- Main plate of a 2.1 kg quadcopter; ties arms, pack and camera together. 1,000 a year.
- Datum: x forward, y left, centre of the four rotors.
- Four arms lie on top. M3 clinch nuts at (±93.9, ±43.5), (±115.3, ±35.3), (±87.4, ±26.7), (±108.9, ±18.5); 4 mm spigots at (±105.3, ±41.3), (±97.4, ±20.7); tapping screws 2.9 at ±(90.6, 35.1), ±(112.1, -26.9).
- Clinched in 4.2 holes: spacers at x ±34 and ±74, y ±41; board posts at (±58, ±32), (±20, ±39.5); camera nuts at (52, ±41).
- Camera pad, 32 x 48, presses from below at (52, 0).
- Plugs at (0, ±37), 22 x 11; cable grommet, 12 mm, at (94, 0); cable tie at (68, -33.5), through two holes 6 apart.
- Room: 250 x 101, and 12 below the arms' undersides.
- Each arm brings 12.5 N at 191 mm. The frame must not bounce at the hover's 72 Hz.

The frame needs stiffness without mass. Across the window behind its middle, a flat 1.2 mm sheet has only 48 × 1.21³ / 12 = 7 mm⁴. Two flanges 11.5 mm deep raise that about a hundredfold. They point down because the arms lie on top, and taper to 6.5 mm at their ends.

The sheet is 5052-H32, which takes the 1.5 mm inside bend without cracking. The plate is 248 mm long and 100 mm wide over the flanges.

Some nut holes end less than 2 mm from the bend and would be pulled oval. All holes for hardware are therefore drilled after bending, so the clinched parts fit.

Large windows behind the middle, at the centre and between the rear arms save mass. The one over the camera's pad is 22 x 38 mm, so a 5 mm rim is left for the pad to press on. Smaller ones pass the plugs and the grommet.

CAD program (build123d, mm):

```python
"""Lower plate. A shallow channel: its flanges carry pack and camera to the arms' roots, which two flat plates on spacers would let bounce at the rotors' speed."""

from build123d import *

ROTOR_X, ROTOR_Y, MOTOR_Z = 177, 228, 94
CORNERS = [(1, 1), (1, -1), (-1, -1), (-1, 1)]  # front left, front right, rear right, rear left
SIDES = (1, -1)
LARGE_CLEAR = 3.2
PLATE_T = 1.21
CLINCH_D = 4.2
ARM_SWEEP = 21
BOLT_Y = 11.5
ARM_BOLTS = [(-s, side * BOLT_Y) for s in (202, 220) for side in SIDES]
ARM_SPIGOTS = [(-200, 0), (-222, 0)]
ROOT_SCREW = (-211, BOLT_Y)
PLATE_L = 248
SPACER_Y = 41
SPACERS = [(x, side * SPACER_Y) for x in (74, 34, -34, -74) for side in SIDES]
WINDOW_X = 52
LOWER_WINDOW = (45, 52)
PLUG_WINDOW = (22, 11)
TAIL_WINDOW_X, TAIL_WINDOW = -97, (22, 24)  # between the rear arms' roots
LOWER_W, FLANGE_R, FLANGE = 100, 1.5, [(85, 11.5), (114, 6.5)]  # the lower plate's flanges: x and depth, where their taper begins and where they end
FLANGE_Y = LOWER_W / 2 - PLATE_T - FLANGE_R  # where the bend begins
RISER_X = 94
RISER_D = 12
TIE_X = 68
TIE_Y = -33.5
TIE_SPAN = 6
POWER_HOLES = [(sx * x, sy * y) for x, y in ((58, 32), (20, 39.5)) for sx, sy in CORNERS]
POWER_SOCKET = (0, 37)
POWER_LOOM = (0, -37)
BRACKET_SCREWS = [(WINDOW_X, side * SPACER_Y) for side in SIDES]
SURVEY = (41, 59, 28)
ARMS = [Location((sx * ROTOR_X, sy * ROTOR_Y, MOTOR_Z), (0, 0, sy * (90 - sx * ARM_SWEEP))) for sx, sy in CORNERS]


def plan(frames, points):
    """x and y of the points of each frame."""
    return [tuple((frame * Pos(*point)).position)[:2] for frame in frames for point in points]


def across(points, width=600):
    """An outline in x and z, drawn through along y."""
    with BuildPart() as part:
        with BuildSketch(Plane.XZ):
            Polygon(*points, align=None)
        extrude(amount=width / 2, both=True)
    return part.part


def put(shape, places, mode=Mode.ADD):
    """A feature at each of the places, in the piece that is being built."""
    add([shape.moved(place if isinstance(place, Location) else Pos(*place)) for place in places], mode=mode)


BOLTS = plan(ARMS, ARM_BOLTS)
ROOT_SCREWS, TIE_HOLES = plan(ARMS, [ROOT_SCREW]), [(TIE_X, TIE_Y + side * TIE_SPAN / 2) for side in SIDES]
LOWER_HOLES = {CLINCH_D: BOLTS + SPACERS + POWER_HOLES + BRACKET_SCREWS + plan(ARMS, ARM_SPIGOTS), LARGE_CLEAR: ROOT_SCREWS + TIE_HOLES}


def lower_web():
    """The lower plate between its bends."""
    with BuildSketch() as web:
        RectangleRounded(PLATE_L, 2 * FLANGE_Y, 9)
        with Locations((-WINDOW_X, 0), (0, 0)):
            RectangleRounded(*LOWER_WINDOW, 6, mode=Mode.SUBTRACT)
        with Locations((TAIL_WINDOW_X, 0)):
            RectangleRounded(*TAIL_WINDOW, 5, mode=Mode.SUBTRACT)
        with Locations((WINDOW_X, 0)):  # the camera's pad bears on its rim
            RectangleRounded(FOAM_PAD[0] - 10, FOAM_PAD[1] - 10, 4, mode=Mode.SUBTRACT)
        with Locations(POWER_SOCKET, POWER_LOOM):  # under the battery socket's pins, and for the loom's plug
            RectangleRounded(*PLUG_WINDOW, 2, mode=Mode.SUBTRACT)
        with Locations((RISER_X, 0)):
            Circle(RISER_D / 2, mode=Mode.SUBTRACT)
        for d, places in LOWER_HOLES.items():
            with Locations(*places):
                Circle(d / 2, mode=Mode.SUBTRACT)
    return web.sketch


FOAM_PAD = (SURVEY[0] - 9, SURVEY[1] - 11)

side = [(FLANGE[-1][0], PLATE_T), *((x, PLATE_T - depth) for x, depth in reversed(FLANGE))]
with BuildPart() as flange:
    with BuildSketch(Plane.YZ):
        for r, mode in ((FLANGE_R + PLATE_T, Mode.ADD), (FLANGE_R, Mode.SUBTRACT)):
            with Locations((FLANGE_Y, -FLANGE_R - FLANGE[0][1])):
                SlotCenterToCenter(2 * FLANGE[0][1], 2 * r, rotation=90, mode=mode)
        split(bisect_by=Plane.YZ.offset(FLANGE_Y))
    extrude(amount=PLATE_L / 2, both=True)
    add(across([*side, *((-x, z) for x, z in reversed(side))]), mode=Mode.INTERSECT)
with BuildPart() as plate:
    extrude(lower_web(), PLATE_T)
    put(flange.part, [Rot(Z=90 - 90 * side) for side in SIDES])

result = plate.part
```
